A 0.8 kg touch screen tilts 25 degrees each way on two driven shaft ends, and this part joins the two. From the middle of the hinge axis, the shafts end in flat faces 48 mm to each side, each with a 5 mm spigot 3 mm long and M3 threads 7 mm above and below it, while the screen's flat back lies 22 mm ahead, with four M4 threads on a 75 mm square; between them sits a fixed housing, 92 mm wide, with a round nose of 18 mm radius about the axis. The screen is hung on from the front with the shafts already in place, the drive gives up to 2.5 N m, and 150 are wanted yearly for indoor use.

Two side faces and one front face make a U, so it is laser-cut and bent from 2.5 mm aluminium, in 5052 because it bends without cracking. Between the screen's back and the housing's nose there are only 4 mm. The sheet takes 2.5 of them and leaves 1.5 mm clear at every angle.

Each ear has a 5.2 mm slot, open to the rear. The screen is pushed on from the front, rests on the spigots, and needs one hand to steady it while the other drives the screws. These carry the torque: 1.25 N m per ear over 14 mm is 89 N.

The U is 96.4 mm wide inside, within 0.3 mm after painting. At 96 mm, just the distance over the shafts' end faces, it would not surely slide on, with nothing left for the bends' tolerance or for paint. The tightest U still has 0.1 mm to spare, and the screws then draw the ears against the shafts.

The web is 90 mm high for the 75 mm hole pattern. The ears taper to 24 mm at their rear ends, which is enough round the spigot and screws.

CAD program (FreeCAD, mm):

```python
"""Yoke."""

import FreeCAD as App
import Part
from FreeCAD import Vector

FRONT = Vector(0, 1, 0)
RIGHT = Vector(1, 0, 0)
CLEARANCE = {3: 3.4, 4: 4.5, 5: 5.5, 6: 6.6, 8: 9}  # ISO 273 medium
SCREEN_Y = (22, 35, 38)
NECK_R = 18
VESA = 75
YOKE_T = 2.5
YOKE_X = 48
YOKE_PLAY = 0.2  # between each ear and its shaft's end face, until the screws draw them together; inside width 96.4 +/- 0.3 after painting
YOKE_H = 90
YOKE_PITCH = 14
SPIGOT_D = 5


def rounded_block(width, front, leg, radius):
    """A block of the yoke's height that ends at y = front, with its two upright front edges rounded."""
    block = Part.makeBox(width, leg, YOKE_H, Vector(-width / 2, front - leg, -YOKE_H / 2))
    edges = [e for e in block.Edges
             if e.BoundBox.ZLength > YOKE_H / 2 and e.CenterOfMass.y > front - 0.01]
    return block.makeFillet(radius, edges)


def channel(width, front, leg, thickness):
    """A bent U: the outside of its web lies at y = front, and its legs point to -y."""
    outside = rounded_block(width, front, leg, 2 * thickness)
    inside = rounded_block(width - 2 * thickness, front - thickness, leg, thickness)
    return outside.cut(inside)


half_width = YOKE_X + YOKE_PLAY + YOKE_T
yoke = channel(2 * half_width, SCREEN_Y[0], SCREEN_Y[0] + NECK_R, YOKE_T)

# Side outline of the ears, drawn in y and z and extruded across the yoke
outline = [(-14, 12), (-14, -12), (6, -YOKE_H / 2), (30, -YOKE_H / 2), (30, YOKE_H / 2), (6, YOKE_H / 2)]
points = [Vector(-YOKE_H, y, z) for y, z in outline]
ear = Part.Face(Part.makePolygon(points + points[:1])).extrude(RIGHT * (2 * YOKE_H))
corners = [e for e in ear.Edges if e.BoundBox.XLength > YOKE_H and e.CenterOfMass.y < 10]
ear = ear.makeFillet(8, corners)

# slides over the spigot on the shaft's end
r = (SPIGOT_D + 0.2) / 2
x = -YOKE_H - 1
a, b = Vector(x, -NECK_R, -r), Vector(x, 0, -r)
c, d = Vector(x, 0, r), Vector(x, -NECK_R, r)
slot = Part.Wire([
    Part.LineSegment(a, b).toShape(),
    Part.Arc(b, Vector(x, r, 0), c).toShape(),
    Part.LineSegment(c, d).toShape(),
    Part.LineSegment(d, a).toShape(),
])
ear = ear.cut(Part.Face(slot).extrude(RIGHT * (2 * YOKE_H + 2)))
mouth = [e for e in ear.Edges
         if e.BoundBox.XLength > YOKE_H
         and abs(e.CenterOfMass.y + 14) < 0.01
         and abs(abs(e.CenterOfMass.z) - r) < 0.01]
ear = ear.makeFillet(3, mouth)

yoke = yoke.common(ear)

# Screw holes through both ears, and VESA holes through the web
holes = [
    Part.makeCylinder(CLEARANCE[3] / 2, 2 * half_width + 2,
                      Vector(-half_width - 1, 0, way * YOKE_PITCH / 2), RIGHT)
    for way in (1, -1)
]
holes += [
    Part.makeCylinder(CLEARANCE[4] / 2, YOKE_T + 2,
                      Vector(i * VESA / 2, SCREEN_Y[0] - YOKE_T - 1, j * VESA / 2), FRONT)
    for j in (1, -1) for i in (1, -1)
]
yoke = yoke.cut(holes)

result = yoke.removeSplitter()
Part.show(result)
```
